The shoulder of a prosthetic arm turns on a vertical spindle in two ball bearings. I need the piece at the spindle's lower end that clamps the bearings' inner rings up against the spindle's shoulder.

Take the lower face of the bottom bearing as z = 0, up positive. Its inner ring has a 20 mm bore and is 23.8 mm outside. The outer ring stands still, starts at 23.9 mm diameter and is flush with the inner one. The 20 mm spindle ends at z = 0.5 and has an M5 thread on its axis, 11 mm deep.

Clamp with about 1 kN, on the inner ring only. It is worn near the body, so expect sweat. Two a year.

The clamp force has to reach a narrow ring and nothing else. A plain disc, 23 mm across, does that: it overlaps the 20 mm bore all round and stays 0.45 mm inside the fixed outer ring. The spindle stops 0.5 mm short, so the disc bears on the ring and never on the spindle.

A 5.5 mm centre hole passes an M5 screw. The disc bends between screw head and ring: 1,000 N × 7.2 mm / π = 2,290 N mm across a diameter. At 3 mm thick the section modulus there is 26 mm³, so the stress is about 87 MPa.

It is turned from stainless bar, which stands sweat without plating. The edges are chamfered 0.3 mm on the bearing side and 0.5 mm below.

The model, in CadQuery:

```python
"""Spindle cap."""

import cadquery as cq

result = (
    cq.Workplane("XY")
    .circle(11.5)
    .extrude(-3)
    .faces(">Z").edges().chamfer(0.3)
    .faces("<Z").edges().chamfer(0.5)
    .faces(">Z").workplane(origin=(0, 0, 0))
    .hole(2 * 2.75)
)
```
